On the left side of a drone's slide-out battery this arm links the carrying handle to the catch that keeps the battery in, so that lifting the handle frees it. Taking the pivot as datum, x forward and z up, the arm turns on a 6 mm bush; the handle's 10 mm bar, with an M4 thread in its end, is centred at x = 44, z = -18.5; the bulkhead to catch on has its rear face at x = -36 and a slot, 4.7 mm wide beside the battery's rail, that is open from z = -21 up to an edge at z = -4. The handle may turn 10°, the battery may creep forward by 2 mm at most, a 2.5 g jolt pulls each side with 98 N and must not open the catch, and 60 left-hand arms are needed a year.

The jolt should shut the catch, so I put the barb's contact below the pivot's line. When the battery pulls forward, the bulkhead pushes the barb back, and that turns the tail upward, deeper into engagement.

The barb stands 3.5 mm above the slot's edge, with its face at x = -37: 1 mm of play. About 5° of handle travel drops it clear, half of the 10° available. Its rear is sloped, so it rides under the edge when the battery goes in.

The arm is cut flat from 3.04 mm aluminium 6061-T6, which passes the 4.7 mm slot. The tail is 6 mm deep. Under 98 N it sees 5 MPa of pull and up to about 33 MPa of bending, most at its front end, since the pivot sits 7 mm above its middle.

The pivot hole is 6.2 mm. The front end cranks down to the bar, where a countersunk M4 screw sits flush on the outside.

The model, in FreeCAD:

```python
"""Latch arm left, drawn flat about its pivot: x forward, y up (the brief's z); z = 0 is the outer face."""

import math

import FreeCAD as App
import Part
from FreeCAD import Vector

BULKHEAD_X = 283
CELL_PITCH = 19
PACK_Z = 165
RAIL_Z = PACK_Z + CELL_PITCH / 2
RAIL_T = 3.04
PIVOT_X = 319
HANDLE_AT = (363, 156)
LATCH_Z, BARB, LATCH_PLAY = RAIL_Z - 4, 3.5, 1  # the catch lies under the pivot's line, so that the pack's pull shuts it
LATCH_BUSH = (6, 12, 1)
CLEAR = {2.5: 2.9, 3: 3.4, 4: 4.5, 5: 5.5, 6: 6.6}
SINK_D4 = 9


def outline(points):
    """A closed face through points (u, v) or (u, v, corner radius)."""
    corners = [Vector(p[0], p[1], 0) for p in points]
    bends = []
    for i, p in enumerate(points):
        corner = corners[i]
        r = p[2] if len(p) > 2 else 0
        back = (corners[i - 1] - corner).normalize()
        ahead = (corners[(i + 1) % len(corners)] - corner).normalize()
        half = back.getAngle(ahead) / 2
        reach = r / math.tan(half)
        middle = corner + (back + ahead).normalize() * (r / math.sin(half) - r)
        bends.append((r, corner + back * reach, middle, corner + ahead * reach))
    edges = []
    for i, (r, start, middle, end) in enumerate(bends):
        edges.append(Part.LineSegment(bends[i - 1][3], start).toShape())
        if r:
            edges.append(Part.Arc(start, middle, end).toShape())
    return Part.Face(Part.Wire(edges))


hx, hz, catch, top = HANDLE_AT[0] - PIVOT_X, HANDLE_AT[1] - RAIL_Z, BULKHEAD_X - LATCH_PLAY - PIVOT_X, LATCH_Z - RAIL_Z
arm = outline([(catch - 11, top - 6, 1), (-3, top - 6, 3), (8, hz - 6, 4), (hx + 6, hz - 6, 5.9), (hx + 6, hz + 6, 5.9), (15, hz + 6, 2), (5, 6.5, 4),
               (-6, 6.5, 4), (-14, top, 2), (catch, top), (catch, top + BARB), (catch - 2, top + BARB), (catch - 11, top - 2.5, 1)]).extrude(Vector(0, 0, RAIL_T))
arm = arm.cut(Part.makeCylinder(LATCH_BUSH[0] / 2 + 0.1, RAIL_T))

hole_r, sink_r = CLEAR[4] / 2, SINK_D4 / 2
arm = arm.cut(Part.makeCylinder(hole_r, RAIL_T, Vector(hx, hz, 0)))
arm = arm.cut(Part.makeCone(sink_r, hole_r, sink_r - hole_r, Vector(hx, hz, 0)))

result = arm
Part.show(result)
```
